A 7 kg laboratory machine stands on four of these, and a hand closing its lid adds up to 40 N, so each carries about 30 N and must not slide on a smooth, sometimes wet bench. Each is held from below by a 3.5 mm screw, with a head 2.9 mm high over a washer 9 mm across and 0.8 mm thick, against a flat boss face 19 mm across that lies 10 mm above the bench. Benches are wiped with water and 70% ethanol, and 8,000 are needed a year.

Nothing here needs a tight size, so the foot is one piece of compression-moulded NBR, which grips the bench. It is 10 mm high, about 25 mm across near the bench for a steady stand, and narrows to 19 mm to match the boss's flat.

The screw must never touch the bench. The washer's seat is therefore 5.5 mm up, in a recess 9.4 mm wide. Below it, washer and head take 3.7 mm, which leaves the head 1.8 mm clear. Above it, 4.5 mm of rubber is clamped between washer and boss, so vibration reaches the bench only through rubber. The 3.8 mm hole lets the screw pass freely. The recess opens slightly toward the bench, so the core pin pulls out easily.

The part in build123d (millimetres):

```python
"""Foot."""

from build123d import *

FOOT_D = 25
FOOT_H = 10


def profile(points):
    """The outline through (x, y) or (x, y, corner radius)."""
    with BuildSketch() as outline:
        Polygon(*[p[:2] for p in points], align=None)
        for x, y, radius in (p for p in points if len(p) == 3):
            fillet(outline.vertices().sort_by_distance((x, y, 0))[0], radius)
    return outline.sketch


FOOT_SEAT_Z = 5.5
points = [(5, 0), (FOOT_D / 2, 0, 1.5), (FOOT_D / 2 - 0.5, 6, 6), (9.5, FOOT_H), (1.9, FOOT_H), (1.9, FOOT_SEAT_Z), (4.7, FOOT_SEAT_Z)]

with BuildPart() as body:
    with BuildSketch(Plane.XZ):
        add(profile(points))
    revolve(axis=Axis.Z)

result = body.part
```
